Under each side of a pallet shuttle's deck runs a beam that carries half the load down to two lifting rollers. This part is the beam's upper plate. x is from the shuttle's middle, y from mid-length.

- The 4 mm deck lies on top and is screwed down with M6 screws at x = 320, y = ±258, ±293 and ±328.
- An upright web, 15 mm thick, is joined underneath, centred at x = 376. It reaches the rollers at y = ±298.
- Two guide rods hang below at x = 320, y = ±385.75. They are 19.9 mm in diameter, with M12 x 1.5 studs 12 mm long, and must stand square.
- Room: x from 295 to 388, y to ±425.
- 7.4 kN a beam, half of which may rest at mid-length.
- 600 a year.

Half the load at mid-length bends the beam by 3,700 x 597 / 4 = 550 N m. I size the plate to carry that even without the web's help: 81 x 15 mm gives 3,040 mm³, so 181 MPa, about half of what S355 yields at.

The rods settle the same 15 mm. Each needs 12 mm of thread for its stud, and a 20 mm seat 3 mm deep on the underside that centres it and squares it up. A thread alone would let the rod lean.

The plate is laser cut, 820 mm long, and spans x = 305 to 386. That takes in the deck screws and the web, and stays 2 mm inside the limit at 388. The threads and the rods' seats are cut after the web is welded on, because welding pulls the plate out of true.

CAD program (build123d, mm):

```python
"""Beam flange. The origin is the middle of the plate, which lies at x = 345.5 in the brief; z is up."""

from build123d import *

SIDES = ENDS = (-1, 1)
WALL_T = 8
MODULE = 2.5
GEAR_Z = 36
PINION_Z = 19
CAM_GEAR_Z = 42
LIFT_PINION_Z = 21
CHANGE_PINION_Z = 22
MESH, LIFT_MESH, CHANGE_MESH = (MODULE * teeth / 2 for teeth in (GEAR_Z + PINION_Z, CAM_GEAR_Z + LIFT_PINION_Z, CAM_GEAR_Z + CHANGE_PINION_Z))
LIFT_Y = 298.25
MOTOR_Y = LIFT_Y + LIFT_MESH
CHANGE_Y = MOTOR_Y + CHANGE_MESH
BLOCK_REACH = 35.75
CROSS_Y, END_Y = LIFT_Y - BLOCK_REACH - WALL_T / 2, CHANGE_Y - BLOCK_REACH - WALL_T / 2
BAY = (CROSS_Y + WALL_T / 2, END_Y - WALL_T / 2)
ROD_D = 20
ROD_THREAD = 12
ROD_STUD = 12
ROD_PILOT = 3
GUIDE_REACH = 27.5
DECK_ROD_X = 320
DECK_ROD_Y = BAY[1] - GUIDE_REACH
DECK_SCREW_X = 320
DECK_SCREW_Y = (258, 293, 328)
FLANGE_X = (305, 386)
FLANGE_T = ROD_STUD + ROD_PILOT
BEAM_HALF_L = 410
TOP = (Align.CENTER, Align.CENTER, Align.MAX)


def holes(d, points):
    with Locations(*points):
        Circle(d / 2, mode=Mode.SUBTRACT)


def drilled(d, depth, face, points):
    with Locations(face), Locations(*points):
        Cylinder(d / 2, depth, align=TOP, mode=Mode.SUBTRACT)


def underside_of(t):
    """The lower face of a plate that is centred on XY."""
    return Plane((0, 0, -t / 2), x_dir=(1, 0, 0), z_dir=(0, 0, -1))


FLANGE_MID = sum(FLANGE_X) / 2
FLANGE_RODS = [(DECK_ROD_X - FLANGE_MID, s * DECK_ROD_Y) for s in ENDS]

with BuildPart() as flange:
    with BuildSketch():
        RectangleRounded(FLANGE_X[1] - FLANGE_X[0], 2 * BEAM_HALF_L, 4)
        holes(6, [(DECK_SCREW_X - FLANGE_MID, s * y) for s in ENDS for y in DECK_SCREW_Y])
        holes(ROD_THREAD, FLANGE_RODS)
    extrude(amount=FLANGE_T / 2, both=True)
    drilled(ROD_D, ROD_PILOT, underside_of(FLANGE_T), FLANGE_RODS)  # seats that centre and square the rods

result = flange.part
```
